Two 9 mm cables come down out of a hollow beam at the corner of a sorting table and go on along the deck. Please design the upright duct that covers them. Datum is the deck's top face. The beam's flat underside is 727 mm above it, with a 36 mm cable hole. The hole's centre is 20 mm from the face of a square stainless post.

At the bottom the cables turn 90° away from the post into a level duct lying on the deck. That duct will take whatever section you choose, and the two meet at the corner. The cables are pulled in last. Milk splashes here and everything is wiped daily, so leave no open ends. It carries no load.

Square tube, sawn to length, does this without any forming. I use 304 stainless, 40 x 40 x 1.5 mm. The size follows from the hole: 40 − 3 = 37 mm inside covers the 36 mm opening. With the hole's centre 20 mm from the post, a 40 mm tube also lies flat against the post for its weld.

The lower end is mitred at 45°, so that the level duct, cut the same way, closes the corner without a cap. The long side measures 727 mm from deck to beam, the short side 687 mm, and the middle line 707 mm. The upper end is square and meets the beam's flat underside. Touching alone would let milk in, so a TIG bead closes that seam on the three sides away from the post and runs into the weld on the post.

Two 9 mm cables leave plenty of room to pull them round the corner. But they drag over the mitre's inner edge on the short side, where the saw leaves a sharp 45° edge that can cut their sheaths. So the mitre's inner edge is rounded by 0.5 mm, all the way round, before the corner is welded and a file no longer reaches it. On the short side this leaves 0.9 mm of the 2.1 mm wide cut face, still enough to weld. I ask the level duct's designer for the same 0.5 mm round on that duct's mitre. The 1.5 mm wall is enough for a cover that carries nothing.

CAD program (FreeCAD, mm):

```python
"""Window duct. The origin is on the tube's middle line, 20 mm above the deck; Z points up, and X away from the post."""

import math
import FreeCAD as App
import Part
from FreeCAD import Vector

TOP = 1670
BEAM = 160
DECK_Z, DECK_T = 780, 3
DECK_DUCT = (40, 430)
Y = Vector(0, 1, 0)


def tan(a):
    return math.tan(math.radians(a))


def rounded_bar(w, h, r, z, length):
    bar = Part.makeBox(w, h, length, Vector(-w / 2, -h / 2, z))
    corners = [e for e in bar.Edges if e.BoundBox.ZLength > length / 2]
    return bar.makeFillet(r, corners)


DECK_TOP = DECK_Z + DECK_T
PANEL_H = TOP - BEAM - DECK_TOP
w = DECK_DUCT[0]
h = DECK_DUCT[0]
wall = 1.5
length = PANEL_H - DECK_DUCT[0] / 2
start = 45
end = 0

outer = rounded_bar(w, h, 2 * wall, -w, length + 2 * w)
bore = rounded_bar(w - 2 * wall, h - 2 * wall, wall, -w, length + 2 * w)
piece = outer.cut(bore)

# side view of the tube between its two end faces
side = Part.makePolygon([
    Vector(-w, -h, -w * tan(start)),
    Vector(w, -h, w * tan(start)),
    Vector(w, -h, length + w * tan(end)),
    Vector(-w, -h, length - w * tan(end)),
    Vector(-w, -h, -w * tan(start)),
])
piece = piece.common(Part.Face(side).extrude(Y * (2 * h)))

x = w / 2 - wall
inner = Vector(x, 0, x * tan(start))
edges = [e for e in piece.Edges if e.CenterOfMass.distanceToPoint(inner) < 0.01]
piece = piece.makeFillet(0.5, edges)  # the mitre's inner edge, where the cables drag; the round runs on all round the bore

result = piece
Part.show(result)
```
